Two upright plates, one at each end of a servo, carry a robot's head above its neck plate; design one that fits both sides. With the neck plate's underside and turning axis as datum, each is screwed to that plate's edge by two M3 screws, 44 mm in front of the axis and 12 mm behind it, 4 mm up, and holds the 46 mm servo, its end face flush with that edge, centred 19 mm in front and 42 mm up, by four M3 screws on a 39 mm circle. The servo's 28 mm output passes through and stands 8 mm beyond the servo's end face, where the head's arm swings past; the head weighs about 1.4 kg, the drive peaks at 6 N m, and 100 are needed a year.

Everything this part joins lies in one plane, so it is a flat plate milled from 6061-T6. All holes go straight through, and the same piece fits left and right.

The thickness comes from the swinging arm. Of the 8 mm available the plate takes 6. Button heads 1.65 mm high take most of the rest and leave about 0.35 mm. Cap heads, 3 mm high, would hit the arm.

A 29 mm hole clears the output by 0.5 mm all round. The foot is 76 mm long, from 54 mm in front of the axis to 22 mm behind, so both screws have metal around them. Above, the outline closes round the servo with large radii, to about 79 mm high.

Even if one cheek took the whole 6 N m, its foot screws, 56 mm apart, would see about 110 N each.

CAD program (build123d, mm):

```python
"""Neck cheek. Both cheeks are this plate; x = 0 is its face toward the robot's right."""

import math
from build123d import *

CLEAR = {2: 2.4, 2.5: 2.9, 3: 3.4, 4: 4.5, 5: 5.5, 6: 6.6, 8: 9}
COUNTER = {2: 4.3, 2.5: 5, 3: 6, 4: 7.5, 5: 9, 6: 11, 8: 14}
SERVO_PCD = 39
SERVO_OUT = 28
NECK_FRONT = -54
NECK_BACK = 22
NECK_T = 8
CHEEK_T = 6
CHEEK_SCREWS = (-44, 12)
TILT_Y = -19
TILT_H = 42
HOLE_TABLE = []  # the screw holes, for the shop's programs; the output's hole is not in it
UP = (0, 0, 1)


def spot(at, out=UP, x=None):
    """A place whose z points out of the metal."""
    return Location(Plane(at, x_dir=x, z_dir=out))


def polar(r, angle, z=0):
    return (r * math.cos(math.radians(angle)), r * math.sin(math.radians(angle)), z)


def circle_of(pcd, count, z=0, first=0, out=UP):
    return [spot(polar(pcd / 2, first + 360 * k / count, z), out) for k in range(count)]


def outline(points, plane=Plane.XY):
    """A face through corners (u, v), or (u, v, radius) where they are rounded."""
    runs = []
    for before, here, after in zip(points[-1:] + points[:-1], points, points[1:] + points[:1]):
        corner = Vector(*here[:2])
        if len(here) == 2:
            runs.append([corner])
            continue
        a, b = (Vector(*before[:2]) - corner).normalized(), (Vector(*after[:2]) - corner).normalized()
        half = math.acos(a.dot(b)) / 2
        reach = here[2] / math.tan(half)
        runs.append([corner + a * reach, corner + (a + b).normalized() * here[2] * (1 / math.sin(half) - 1), corner + b * reach])
    edges = []
    for run, following in zip(runs, runs[1:] + runs[:1]):
        if len(run) == 3:
            edges.append(Edge.make_three_point_arc(*run))
        if (following[0] - run[-1]).length > 1e-6:
            edges.append(Edge.make_line(run[-1], following[0]))
    return plane * Face(Wire(edges))


def spun(points):
    return Solid.revolve(outline(points, Plane.XZ), 360, Axis.Z)


def rod(d, start, end, mode=Mode.ADD):
    way = Vector(end) - Vector(start)
    with Locations(spot(start, way)):
        Cylinder(d / 2, way.length, align=(Align.CENTER, Align.CENTER, Align.MIN), mode=mode)


def drill(piece, spots, d, depth, blind=False, counter=None, sink=0, fit=False, thread=None):
    """Holes. counter: (diameter, depth) of a counterbore; sink: diameter of a countersink; fit: reamed or bored H7; thread: (size, depth)."""
    HOLE_TABLE.append(dict(blank=piece.part, spots=spots, d=d, depth=depth, blind=blind, counter=counter, sink=sink, fit=fit, thread=thread))
    mouth, r = -counter[1] if counter else 0, (thread[0] if thread else d) / 2
    points = [(0, 0)] + ([(counter[0] / 2, 0), (counter[0] / 2, mouth)] if counter else [])
    points += [(sink / 2, mouth), (r, mouth - sink / 2 + r)] if sink else [(r, mouth)]
    if thread and blind:
        points += [(r, -thread[1]), (d / 2, -thread[1])]
    points += [(d / 2 if blind else r, -depth), (0, -depth - (0.3 * d if blind else 0))]
    with Locations(*spots):
        add(spun(points), mode=Mode.SUBTRACT)


def screw_holes(piece, spots, size, depth, head=0):
    drill(piece, spots, CLEAR[size], depth, counter=(COUNTER[size], head) if head else None)


def servo_spots(z, out=UP):
    return circle_of(SERVO_PCD, 4, z, 45, out)


def cheek_spots(x):
    return [spot((x, y, NECK_T / 2), (x, 0, 0)) for y in CHEEK_SCREWS]


TILT_SEAT = spot((0, TILT_Y, TILT_H), (1, 0, 0), (0, 1, 0))

with BuildPart() as p:
    with BuildSketch(Plane.YZ):
        add(outline([(NECK_FRONT, 0, 2), (NECK_BACK, 0, 2), (NECK_BACK, TILT_H + 6, 20), (TILT_Y + 14, TILT_H + 40, 14), (TILT_Y - 26, TILT_H + 24, 16), (NECK_FRONT, TILT_H - 26, 20)]))
    extrude(amount=CHEEK_T)
    rod(SERVO_OUT + 1, (0, TILT_Y, TILT_H), (CHEEK_T, TILT_Y, TILT_H), Mode.SUBTRACT)
    screw_holes(p, cheek_spots(CHEEK_T) + [TILT_SEAT * s for s in servo_spots(CHEEK_T)], 3, CHEEK_T)

result = p.part
```
